One half of the gear housing in a powered prosthetic hook. Datum: the parting face and the wrist axis, x forward, z up. All depths are from the parting face.

- Finger pivot at (66.5, 9): bush, 12 mm outside. A finger arm swings past 12.4 mm deep. A gear sector on the pivot, 18.4 mm in radius and 7 deep, turns with the finger through 65°.
- Pinion shaft at (49.0, −3.7): bearing 13 × 4, far side 12 deep, loaded with up to 360 N.
- Gearbox drum at (34.9, 5.5): 18 mm, right through, with a 21.2 mm ring 4.4 deep.
- Motor at (22.8, −10.6): 16 mm, front face 11 deep, 6 mm pilot, two M2 screws on a 10 mm circle. A belt runs beyond 15 deep.
- A 6 mm release shaft comes from the top at x = 31.5, 4.5 deep. It lifts a pawl on a 2.5 mm pin at (21.3, 1.8). The pawl's 4 mm spring goes in from the wrist at z = 10.5, 3.2 deep. The shaft's lever stops on a 2.5 mm pin in the top at x = 31.5, 11.5 deep.
- The wrist flange bolts on at x = 8 with M3 screws, 7.5 deep, z = ±8. The whole housing passes 9.6 N m there.
- M2 screws hold the belt's cover at (49.5, 13.8), (35, −16.5) and (12.5, 0), and a nose shield on top at x = 45.5, 9.2 deep. Three M3 screws come from the other half, at (56.5, −13.7), (18.2, 16.2) and (42, −15).
- 20 a year; light.

Gears mesh and the belt stays taut only if pivot, shaft, drum and motor keep their distances, so all four seats are bored from the parting face in one set-up. The belt side follows, and two dowels align the other half.

Aluminium 7075-T6 keeps the half light and gives short threads a strong hold; the shortest M2 ones are only 4.5 mm deep. It is milled from solid, as twenty a year pay for no casting pattern.

The body is 15 mm deep, and 12.2 mm at the nose, where the finger's arm passes with 0.2 mm to spare. There a 5 mm wall holds the bush and leaves room for a seal outside it. The motor sits against a 2 mm web, with its screw heads sunk in a recess on the belt side. The wrist screws reach 5 mm into the rear face. Their holes have 5.5 mm of thread and end flat at 6.3 mm, which leaves 0.5 mm of wall between the lower one and the motor's bore. Drilled 8 mm, it would run up to 1.2 mm into that bore and leave an edge there, and the motor has only 0.1 mm of room all round. These two threads are milled, as a tap's lead would need a longer hole. Pocket corners have 2.6 mm radius, so that a 5 mm cutter can clear them.

The part in CadQuery (millimetres):

```python
"""Belt frame. Here forward is -x, and depth runs from the parting face, y = 0, toward -y."""

import math
import cadquery as cq

SPRING_SEAT_D = 4.2
WRIST_SCREWS = [(y, z) for y in (7.5, -7.5) for z in (8, -8)]
SEAT_CHAMFER = 0.3
PRESS = 0.02
FRAME_REAR = -8
FRAME_TOP = 22
FRAME_BOTTOM = -21
BELT_FACE = -15
PIVOT, NOSE_R, RAMP = (-66.5, 9), 8, 16
NOSE_Y = (-12.2, 6.2)
YOKE_END_R = 6.5
YOKE_PLAY = 0.2
CHIN_Z = (-14.5, 0.5)
OPENING = 65
CORNER_R = 2.6  # inside corners of the frame's pockets
MODULE = 0.6
SHIFT = 0.3
SECTOR_TEETH = 60
SECTOR_SPAN = (-45, 33)
SECTOR_HUB_R = 5.8
PINION_TEETH = 12
WHEEL_TEETH = 42
DRIVE_TEETH = 14
SHAFT_ANGLE, DRUM_ANGLE, MOTOR_ANGLE = -36, 33, -53  # from each axis to the next
BELT_CENTRES = 20.15
BUSH = (10, 12, 3.5)
NOSE_WALL = 5
BEARING = (5, 13, 4)
BEARING_SEAT = 13.01
BEARING_Y = (-12, 1.9, 5.9)
END_FLOAT = 0.1
DRUM_D = 18
DRUM_RING_D = 21.2
DRUM_RING_Y = (-4.4, -0.1)
PAWL_ANGLE, PAWL_PIVOT, PAWL_HUB_R, PAWL_Y = 30, (10, -10), 2.7, (-6.3, -0.1)
PAWL_PLAY = 0.1
PAWL_SEAT = (-21.1, -3.2, 10.5)
MOTOR_D = 16
MOTOR_Y = -11
MOTOR_PILOT = 6
MOTOR_PCD = 10
MOTOR_WALL = 2
FRAME_SCREWS = [(-56.5, -13.7), (-18.2, 16.2), (-42, -15)]
FRAME_DOWELS = [(-42, 17.5), (-50, -16)]
DOWEL_D = 2.5
DOWEL_HOLE = 5
SCREW_WAY = (4, 1.4)
BELT_COVER_SCREWS = [(-49.5, 13.8), (-35, -16.5), (-12.5, 0)]
SHIELD_SCREWS = [(-45.5, 3.2), (-45.5, -9.2)]
LEVER_AT = (-31.5, -4.5)
SPINDLE_D = 6
CAM_D, CAM_OFFSET, CAM_TOP = 6.6, 1.5, 19  # the spindle's foot is an eccentric, at a dead centre in both of the lever's places
STOP_R = 7
THREADS = {2: (0.4, 2.2), 2.5: (0.45, 2.7), 3: (0.5, 3.4), 4: (0.7, 4.5), 5: (0.8, 5.5)}


def polar(radius, angle, centre=(0, 0)):
    return centre[0] + radius * math.cos(math.radians(angle)), centre[1] + radius * math.sin(math.radians(angle))


SHAFT_AT = polar(MODULE * (SECTOR_TEETH + PINION_TEETH) / 2, SHAFT_ANGLE, PIVOT)
DRUM_AT = polar(MODULE * (WHEEL_TEETH + DRIVE_TEETH) / 2, DRUM_ANGLE, SHAFT_AT)
MOTOR_AT = polar(BELT_CENTRES, MOTOR_ANGLE, DRUM_AT)
MOTOR_SCREWS = [polar(MOTOR_PCD / 2, angle, MOTOR_AT) for angle in (0, 180)]
PAWL_AT = polar(PAWL_PIVOT[1], PAWL_ANGLE + 90, polar(PAWL_PIVOT[0], PAWL_ANGLE, DRUM_AT))
BELT_FRAME_TAPS = [*[((FRAME_REAR, y, z), (-1, 0, 0), 3, 5.5, 6.3) for y, z in WRIST_SCREWS[2:]],  # flat-bottomed: the motor's bore is 0.5 beyond the lower one
                   *[((x, 0, z), (0, -1, 0), 3, 6.5, 8) for x, z in FRAME_SCREWS],
                   *[((x, BELT_FACE, z), (0, 1, 0), 2, 4.5, 5.7) for x, z in BELT_COVER_SCREWS],
                   ((*SHIELD_SCREWS[1], FRAME_TOP), (0, 0, -1), 2, 5, 6.2)]


def across(y):
    """The sketch plane at y, whose x and y are the hook's x and z."""
    return cq.Workplane("XZ", origin=(0, y, 0))


def outline(corners, y0, y1):
    """A block from y0 to y1 with lines through corners (coordinates, then a radius), joined by tangent arcs."""
    points, stations = [cq.Vector(x, z) for x, z, _ in corners], []
    for k, (point, (_, _, radius)) in enumerate(zip(points, corners)):
        if not radius:
            stations.append((point, None, point))
            continue
        back, on = (points[k - 1] - point).normalized(), (points[(k + 1) % len(points)] - point).normalized()
        half = back.getAngle(on) / 2
        leg = radius / math.tan(half)
        stations.append((point + back * leg, point + (back + on).normalized() * (radius * (1 / math.sin(half) - 1)), point + on * leg))
    sketch = across(y1).moveTo(stations[0][0].x, stations[0][0].y)
    for k, (start, middle, end) in enumerate(stations):
        if k:
            sketch = sketch.lineTo(start.x, start.y)
        if middle is not None:
            sketch = sketch.threePointArc((middle.x, middle.y), (end.x, end.y))
    return sketch.close().extrude(y1 - y0)


def oblong(x0, x1, z0, z1, radius, y0, y1):
    return outline([(x0, z0, radius), (x1, z0, radius), (x1, z1, radius), (x0, z1, radius)], y0, y1)


def bore(at, along, d, depth):
    return cq.Workplane(cq.Plane(origin=at, normal=along)).circle(d / 2).extrude(depth)


def lead_in(at, along, d, size):
    return cq.Workplane(obj=cq.Solid.makeCone(d / 2 + size, d / 2, size, cq.Vector(*at), cq.Vector(*along)))


def tip_diameter(teeth, shift):
    return MODULE * (teeth + 2 + 2 * shift)


NOSE_FRONT = PIVOT[0] - NOSE_R


def nose_corners():
    """The frame's top where it starts to fall, and the corner round the pivot."""
    corner = PIVOT[1] + NOSE_R * math.tan(math.radians(45 - RAMP / 2))
    return [(NOSE_FRONT + (FRAME_TOP - corner) / math.tan(math.radians(RAMP)), FRAME_TOP, 0), (NOSE_FRONT, corner, NOSE_R)]


def belt_frame_block():
    return outline([(FRAME_REAR, FRAME_BOTTOM, 8), (FRAME_REAR, FRAME_TOP - 5, 2), (-19, FRAME_TOP, 10), *nose_corners(),
                    (NOSE_FRONT, CHIN_Z[0], 0), (-61, FRAME_BOTTOM, 20)], BELT_FACE, 0)


def yoke_room():
    """Where a yoke arm swings beside the nose."""
    r = YOKE_END_R + YOKE_PLAY
    return outline([(PIVOT[0] + r, PIVOT[1] - r + 1, r), (PIVOT[0] + r, 40, 0), (-95, 40, 0), (-95, PIVOT[1] - r - 5.5, 0)], BELT_FACE, NOSE_Y[0])


def sector_room():
    reach, hub = tip_diameter(SECTOR_TEETH, -SHIFT) / 2 + 0.8 - CORNER_R, SECTOR_HUB_R + 0.7 - CORNER_R
    low, high, spread = SECTOR_SPAN[0] - OPENING + 8.5, SECTOR_SPAN[1] - 3, math.degrees(math.acos(hub / reach))
    return (
        across(0)
        .moveTo(*polar(reach, low, PIVOT))
        .threePointArc(polar(reach, 0, PIVOT), polar(reach, high, PIVOT))
        .lineTo(*polar(hub, high + spread, PIVOT))
        .threePointArc(polar(hub, 145, PIVOT), polar(hub, low - spread, PIVOT))
        .close()
        .offset2D(CORNER_R)
        .extrude(-NOSE_Y[0] - NOSE_WALL)
    )


def gear_way():
    length = math.dist(SHAFT_AT, DRUM_AT)
    return across(0).pushPoints([polar(length / 2, DRUM_ANGLE, SHAFT_AT)]).slot2D(length + 8, 8, DRUM_ANGLE).extrude(0.1 - DRUM_RING_Y[0])


def spindle_room():
    half = CAM_OFFSET + CAM_D / 2 + CORNER_R
    return oblong(LEVER_AT[0] - half, LEVER_AT[0] + half, DRUM_AT[1], CAM_TOP, CORNER_R, SPINDLE_ROOM_Y, 0)


def pawl_room():
    (x, z), r = PAWL_AT, PAWL_HUB_R + 0.3
    return outline([(x - r, z - r, CORNER_R), (x + r, z - r, CORNER_R), (x + r, PAWL_SEAT[2] + 2, CORNER_R), (x - r - 0.5, CAM_TOP, CORNER_R),
                    (LEVER_AT[0], CAM_TOP, CORNER_R), (LEVER_AT[0], DRUM_AT[1], CORNER_R)], PAWL_ROOM_Y, 0)


def screw_way():  # lets a set screw into the finger's arm from below
    return oblong(PIVOT[0] - SCREW_WAY[0] / 2, PIVOT[0] + SCREW_WAY[0] / 2, FRAME_BOTTOM - 2, PIVOT[1], 0, BELT_FACE, BELT_FACE + SCREW_WAY[1])


BELT_FRAME_SEATS = [(PIVOT, BUSH[1], -BELT_FACE), (SHAFT_AT, BEARING_SEAT, END_FLOAT - BEARING_Y[0]), (DRUM_AT, DRUM_D, -BELT_FACE)]
BELT_FRAME_BORES = [(SHAFT_AT, BEARING[1] - 2, 0.6 - BEARING_Y[0]), (DRUM_AT, DRUM_RING_D + 0.2, 0.1 - DRUM_RING_Y[0]), (MOTOR_AT, MOTOR_D + 0.2, -MOTOR_Y)]
MOTOR_RECESS = (MOTOR_PCD + 4.6, MOTOR_Y - MOTOR_WALL - BELT_FACE)
SPINDLE_ROOM_Y = LEVER_AT[1] - CAM_OFFSET - CAM_D / 2 - 0.2
PAWL_ROOM_Y = PAWL_Y[0] - PAWL_PLAY
PAWL_SPRING_HOLE = ((FRAME_REAR, *PAWL_SEAT[1:]), (-1, 0, 0), SPRING_SEAT_D, FRAME_REAR - PAWL_SEAT[0])
STOP_AT = (LEVER_AT[0], LEVER_AT[1] - STOP_R)

frame = (
    belt_frame_block()
    .cut(yoke_room())
    .cut(screw_way())
    .cut(sector_room())
    .cut(gear_way())
    .cut(spindle_room())
    .cut(pawl_room())
    .cut(bore((PAWL_AT[0], PAWL_ROOM_Y, PAWL_AT[1]), (0, -1, 0), DOWEL_D - PRESS, DOWEL_HOLE))
    .cut(bore(*PAWL_SPRING_HOLE))
)
# PAWL_SPRING_HOLE and the wrist taps name the rear face with the way forward, -x
for (x, z), d, depth in (*BELT_FRAME_SEATS, *BELT_FRAME_BORES, (MOTOR_AT, MOTOR_PILOT, -BELT_FACE), *[(spot, THREADS[2][1], -BELT_FACE) for spot in MOTOR_SCREWS],
                         *[(spot, DOWEL_D - PRESS, DOWEL_HOLE) for spot in FRAME_DOWELS]):
    frame = frame.cut(bore((x, 0, z), (0, -1, 0), d, depth))
frame = (
    frame
    .cut(lead_in((SHAFT_AT[0], 0, SHAFT_AT[1]), (0, -1, 0), BEARING_SEAT, SEAT_CHAMFER))
    .cut(lead_in((PIVOT[0], NOSE_Y[0], PIVOT[1]), (0, 1, 0), BUSH[1], SEAT_CHAMFER))
    .cut(bore((MOTOR_AT[0], BELT_FACE, MOTOR_AT[1]), (0, 1, 0), *MOTOR_RECESS))
    .cut(bore((*LEVER_AT, FRAME_TOP), (0, 0, -1), SPINDLE_D, 5))
    .cut(bore((*STOP_AT, FRAME_TOP), (0, 0, -1), DOWEL_D - PRESS, DOWEL_HOLE))
)
for at, along, d, thread, depth in BELT_FRAME_TAPS:
    frame = frame.cut(bore(at, along, d, thread)).cut(bore(at, along, d - THREADS[d][0], depth))

result = frame
```
